Design the moving iron of a small 24 V AC pilot valve. The datum is the fixed pole face; the plunger rests 0.7 mm from it and is pulled against it with about 5 N.

- Guide: tube, 9 mm bore.
- Inlet seat: a cone with a 1.85 mm crest, 26.25 mm from the pole, pressed 0.15 mm into a rubber disc.
- Exhaust nozzle: stands 6.35 mm out of the pole, 3.2 mm thick at its foot, 1.7 mm at its tip. A second disc must shut it at half stroke, then yield.
- Discs: 3.5 x 1.5 mm.
- Springs: main one 4.3 mm outside, 5.7 mm long at rest, on the pole; one behind the second disc, 2.7 mm outside, 4.5 mm long.
- Retainer for the second disc: pressed washer 4.63 x 2.6 x 1 mm.
- Hand cam: touches the inlet end beyond 2.3 mm radius, 27.0 mm from the pole when off, 26.05 mm when on.

Exhaust air must pass the plunger through more than 0.95 mm². The air may be damp, at up to 10 bar. Yearly need: 30,000.

The plunger must carry flux and stand damp air, so it is turned from magnetic stainless 430. At 8.9 mm it has 0.05 mm of clearance all round. A length of 26 mm puts its end 26.7 mm from the pole at rest: clear of the cam when off, and lifted 0.65 mm when on.

The inlet disc snaps into a 3.5 mm pocket behind a 0.3 mm lip with a 2.8 mm mouth, wide enough for the seat's cone.

The other end has a 4.6 mm well, 6 mm deep, for the main spring and the pressed washer. The second disc therefore lies 6.7 mm from the pole, 0.35 mm off the nozzle, and shuts it at half stroke. Its 3.8 mm pocket lets it yield 0.6 mm, where 0.35 mm is needed. A 3 mm hole behind holds its spring.

A milled slot, 2 mm wide and 0.8 mm deep, runs the whole length and passes about 1.5 mm² of exhaust air.

The part in FreeCAD (millimetres):

```python
"""Plunger. z = 0 is its inlet end; z rises toward the pole, whose face is at z = 26.7 at rest."""

import FreeCAD as App
import Part
from FreeCAD import Vector

BELOW = Vector(0, 0, -1)
ABOVE = Vector(0, 0, 1)
PLUNGER_D = 8.9
PLUNGER_L = 26
PLUNGER_EDGE = 0.1
WELL_D = 4.6
WELL_L = 6
AIR_SLOT_W, AIR_SLOT_H, POCKET_LEAD = 2, 0.8, 0.15
INSERT_D = 3.5
INSERT_T = 1.5
INSERT_MOUTH = 2.8
INSERT_LIP = 0.3
FLOAT_D = 3.8
FLOAT = 0.6
BACK_HOLE_D = 3
BACK_HOLE_L = 4.5


def pin(z, way, d, length):
    """A round pocket of diameter d, cut from height z along the given way."""
    return Part.makeCylinder(d / 2, length, Vector(0, 0, z), way)


plunger = Part.makeCylinder(PLUNGER_D / 2, PLUNGER_L)
plunger = plunger.makeChamfer(PLUNGER_EDGE, [e for e in plunger.Edges if isinstance(e.Curve, Part.Circle)])

# exhaust air passes along the slot
plunger = plunger.cut(
    Part.makeBox(AIR_SLOT_W, 2 * AIR_SLOT_H, PLUNGER_L, Vector(-AIR_SLOT_W / 2, PLUNGER_D / 2 - AIR_SLOT_H, 0))
)

# the inlet insert snaps in behind a lip
plunger = plunger.cut(pin(0, ABOVE, INSERT_MOUTH, INSERT_LIP))
plunger = plunger.cut(pin(INSERT_LIP, ABOVE, INSERT_D, INSERT_T))

plunger = plunger.cut(pin(PLUNGER_L, BELOW, WELL_D, WELL_L))
plunger = plunger.cut(pin(PLUNGER_L, BELOW, FLOAT_D, WELL_L + INSERT_T + FLOAT))
plunger = plunger.cut(pin(PLUNGER_L, BELOW, BACK_HOLE_D, WELL_L + INSERT_T + BACK_HOLE_L))

for z, way, d in ((0, ABOVE, INSERT_MOUTH), (PLUNGER_L, BELOW, WELL_D), (PLUNGER_L - WELL_L, BELOW, FLOAT_D)):
    lead = Part.makeCone(d / 2 + POCKET_LEAD, d / 2 - POCKET_LEAD / 2, 1.5 * POCKET_LEAD, Vector(0, 0, z), way)
    plunger = plunger.cut(lead)

result = plunger
Part.show(result)
```
